- Job: passes a stepper's torque to the large gear of a satellite's solar array drive.
- Datum: the stepper's mounting face, z = 0.
- Stepper shaft: 8 mm diameter, ending at z = 21, with a flat 3.5 mm from its axis from z = 6 upward.
- Large gear: module 1, 20 degree teeth, 200 of them, from z = 14.5 to 24.5. Its axis is 117 mm from the shaft's.
- Room: from z = 6 to 26.5, within a radius of 24 mm.
- Torque: up to 1.2 N m, both ways.
- Motion: about 3 rpm without a pause for years, at times 50 rpm.
- Vacuum, with grease; no servicing.
- One a year.

A centre distance of 117 mm at module 1 means 234 teeth in all, so the pinion has 34. The load is light: 1.2 N m at a 17 mm radius is 71 N, roughly 20 MPa at the tooth's root. Wear over years of turning decides the material, so I hob it from 420 stainless and harden the teeth.

The teeth are 11 mm wide and overlap the gear by 0.5 mm on each side, which forgives small errors in height. They are thinned by 0.08 mm for backlash. A 22 mm hub, 7 mm long, points toward the motor and takes an M4 set screw onto the shaft's flat. The whole piece runs from z = 7 to 25, clear of both walls. The corner between hub and teeth has a 0.6 mm radius, so that it doesn't crack in the quench. The bore is ground to 8.02 mm after hardening.

CAD program (build123d, mm):

```python
"""Drive pinion. Here z = 0 is where the hub meets the teeth, 14 mm above the stepper's mounting face."""

import math
from build123d import *

MODULE = 1
PINION_TEETH = 34
BACKLASH = 0.08
NEMA_SHAFT = 8
PINION_CORNER = (11, 0)
QUENCH_R = 0.6
PINION_HUB, PINION_W = 7, 11
PINION_PROFILE = [(NEMA_SHAFT / 2 + 0.01, -PINION_HUB), (11, -PINION_HUB), PINION_CORNER, (MODULE * (PINION_TEETH / 2 + 1), 0), (MODULE * (PINION_TEETH / 2 + 1), PINION_W), (NEMA_SHAFT / 2 + 0.01, PINION_W)]


def cosd(a):
    return math.cos(math.radians(a))


def bores(*holes):
    """Cutters for holes given as (mouth, direction, diameter, depth)."""
    return [Solid.make_cylinder(d / 2, depth, Plane(at, z_dir=way)) for at, way, d, depth in holes]


def turned(profile, *holes):
    with BuildPart() as part:
        with BuildSketch(Plane.XZ):
            with BuildLine():
                Polyline(profile, close=True)
            make_face()
        revolve(axis=Axis.Z)
        if holes:
            add(bores(*holes), mode=Mode.SUBTRACT)
    return part.part


def gear_outline(teeth):
    """Involute teeth of 20 degrees, one centred on +x."""
    pitch = MODULE * teeth / 2
    base, root, tip = pitch * cosd(20), pitch - 1.25 * MODULE, pitch + MODULE
    involute = lambda r: math.tan(a := math.acos(min(base / r, 1))) - a
    half = lambda r: (math.pi * MODULE / 2 - BACKLASH) / (2 * pitch) + involute(pitch) - involute(r)
    point = lambda r, k, side: (r * math.cos(a := 2 * math.pi * k / teeth + side * half(r)), r * math.sin(a))
    edges = []
    for k in range(teeth):
        edges += [Edge.make_three_point_arc(*(point(r, k, -1) for r in (root, pitch, tip))), Edge.make_line(point(tip, k, -1), point(tip, k, 1)),
                  Edge.make_three_point_arc(*(point(r, k, 1) for r in (tip, pitch, root))), Edge.make_line(point(root, k, 1), point(root, k + 1, -1))]
    return Face(Wire(edges))


def gear(profile, corner, teeth, width, *holes):
    with BuildPart() as part:
        add(turned(profile))
        fillet(part.edges().filter_by(GeomType.CIRCLE).filter_by(lambda e: math.dist((e.radius, e.arc_center.Z), corner) < 0.001), QUENCH_R)
        add(bores(*holes), mode=Mode.SUBTRACT)
        with BuildSketch():
            Circle(MODULE * (teeth / 2 + 2))
            add(gear_outline(teeth), mode=Mode.SUBTRACT)
        extrude(amount=width, mode=Mode.SUBTRACT)
    return part.part


result = gear(PINION_PROFILE, PINION_CORNER, PINION_TEETH, PINION_W, ((0, 0, -PINION_HUB / 2), (0, 1, 0), 4, 12))
```
